A cable bundle 9.5 mm thick runs through a hollow shaft that spins at up to 5,000 rpm. We need a tube between them that does not spin with the shaft.

Take the reducer's output face as zero, up toward the driven link. The shaft has a 36 mm bore and is 44 outside; it stands 1 mm above zero. A pulley with the same bore ends at −76.5, and a fixed motor plate at −83. The link is clamped on the output face. It has a recess 54 across and 3.5 deep, then a 36 mm hole up to +9. The tube must be held there without screws and also guard the cables from the hole's edges.

The bundle twists and rubs lightly as the joint turns, with some grease about. Each robot has two such joints, so 2,400 a year.

Acetal slides well against wire insulation and stands grease, and at 2,400 a year a moulded tube is cheaper than a turned one.

A rim 53.6 mm across and 3.5 thick fills the link's recess, so bolting the link down traps the tube. Inside the rim the underside is relieved by 1.7 mm, which leaves 0.7 over the end of the spinning shaft.

The tube hangs down to −85, 2 mm past the motor plate, so the cables meet no spinning edge, only the tube's own, which turns slowly with the link. Its wall is 2 mm. The outside tapers from 34.6 to 31 mm, and the bore with it, which lets the core draw out of the wide end. It also gives the free end, which can sway, 2.3 mm of air a side at the pulley's end. The narrowest inside is 27 mm, ample for the bundle.

Above the rim a short neck lines the link's hole and ends 0.5 mm proud. Both mouths are chamfered. The gate sits in a 0.5 mm flat on the rim.

The model, in CadQuery:

```python
"""Main liner. The reducer's flange seats on z = 0, so its output face, the brief's zero, lies at z = 25."""

import math
import cadquery as cq

DRAFT = math.tan(math.radians(1.5))
GATE_FLAT = 0.5  # depth of the flat that keeps a gate's vestige off the wall of a close recess

# the reducer, size 32
face, bore, shaft = 25, 36, 44
LINER_FLANGE = 3.5
OUTPUT_WEB = 9  # metal under the output screws
LINER_WALL, LINER_TIP = 2, 31  # the free end stays well clear of the pulley

# the belt stage
plate, thick = -52, 6


def liner():
    """The tube that keeps the harness off the spinning hollow shaft; its rim is shut in between reducer and link, and its neck lines the link's hole."""
    end = plate - thick - 2
    under, top, wide, walls = face + 1.7, face + LINER_FLANGE, shaft + 9.6, 2 * LINER_WALL
    root, tip, lip = bore - 1.4, LINER_TIP, face + OUTPUT_WEB + 0.5
    corner, neck = walls / 4, bore - walls / 2  # the round at the neck's foot ends inside the link's hole

    # (diameter, z) corners, both upward
    outside = [(tip, end), (root, under), (wide - 4, under), (wide - 4, face), (wide, face), (wide, top), (neck, top), (neck - 0.2, lip)]
    inside = [(tip - walls + 1, end), (tip - walls, end + 0.5), (root - walls, lip - 0.6), (root - walls + 1.2, lip)]

    body = (
        cq.Workplane("XZ")
        .polyline([(d / 2, z) for d, z in outside + inside[::-1]])
        .close()
        .revolve(360, (0, 0, 0), (0, 1, 0))
    )
    body = body.edges("%CIRCLE").filter(lambda e: abs(e.Center().z - under) < 0.01).fillet(corner)
    body = (
        body.edges("%CIRCLE")
        .filter(lambda e: abs(e.Center().z - top) < 0.01 and abs(e.radius() - neck / 2) < 0.01)
        .fillet(corner)
    )
    return body.cut(gate_flat(wide / 2, face - 1, top, top + 1))


def gate_flat(reach, low, parting, high):
    """What a drafted flat takes off the +x side of a moulding."""
    x = lambda z: reach - GATE_FLAT + (z - parting) * DRAFT / 2
    return (
        cq.Workplane("XZ")
        .polyline([(x(low), low), (reach + 5, low), (reach + 5, high), (x(high), high)])
        .close()
        .extrude(reach, both=True)
    )


result = liner()
```
